We need a one-hole distance piece for a pin-and-beam construction tank. Two sit between a beam and the turntable above it, and two fill out the head. Each kit has four, so 200,000 a year.

A pin runs through it: 4.8 mm shank, sprung land 4.98 across in the middle of the piece, and lips 5.5 across that may end in either face. The system's hole is 4.9 with a counterbore 6.2 by 0.8 in each face. Where neighbours lie on both faces, they are 8.2 mm apart. To the side, the nearest one is 4.0 mm from the pin's axis. The turntable presses on it with less than 5 N. Children fit it by hand, either way up, and it may turn on its pin.

It may turn on its pin, so it has to be round: a square piece within 4.0 mm of the axis would swing its corners into the neighbour. I make it 7.4 mm across and 7.8 long, which leaves 0.3 beside it and 0.2 at each face.

It is injection moulded in ABS, which is stiff enough to keep its grip on the sprung pin. The mould parts through the middle, so the outside tapers by 0.6 degrees to both faces and the hole is cored from both. That makes the piece the same either way up.

The wall is 1.25 mm round the waist and about 0.54 round the counterbores. That thin ring has 11.5 mm² of face, so 5 N gives only 0.4 MPa.

CAD program (build123d, mm):

```python
"""Spacer."""

import math
from functools import cache
from build123d import *

THICK = 7.8
WIDE = 7.4
HOLE = 4.9
COUNTERBORE = 6.2
COUNTERBORE_DEEP = 0.8
DRAFT = 0.6
LEAN = math.tan(math.radians(DRAFT))


def outline(points, plane=Plane.XY, radius=0, grow=0):
    with BuildSketch(plane) as sketch:
        clockwise = sum(a[0] * b[1] - a[1] * b[0] for a, b in zip(points, [*points[1:], points[0]])) < 0
        Polygon(*(points[::-1] if clockwise else points), align=None)
        if grow:
            offset(amount=grow, kind=Kind.INTERSECTION)
        if radius:
            fillet(sketch.vertices(), radius)
    return sketch.sketch


def turned(*points):
    """A solid of revolution about z through (radius, z)."""
    with BuildPart() as part:
        revolve(outline(points, Plane.XZ), Axis.Z)
    return part.part


@cache
def pin_hole(beyond=0.1):
    """The system's hole: a waist that grips the pin, drafted to a counterbore in each face."""
    seat, face = THICK / 2 - COUNTERBORE_DEEP, THICK / 2 + beyond
    half = [(HOLE / 2 + 0.03, seat), (COUNTERBORE / 2, seat), (COUNTERBORE / 2 + 2 * LEAN * (face - seat), face), (0, face)]
    return turned((HOLE / 2, 0), *half, *[(r, -z) for r, z in half[::-1]])


def eye():
    return turned((0, -THICK / 2), (WIDE / 2 - LEAN * THICK / 2, -THICK / 2), (WIDE / 2, 0), (WIDE / 2 - LEAN * THICK / 2, THICK / 2), (0, THICK / 2))


with BuildPart() as part:
    add(eye())
    add(pin_hole(), mode=Mode.SUBTRACT)

result = part.part
```
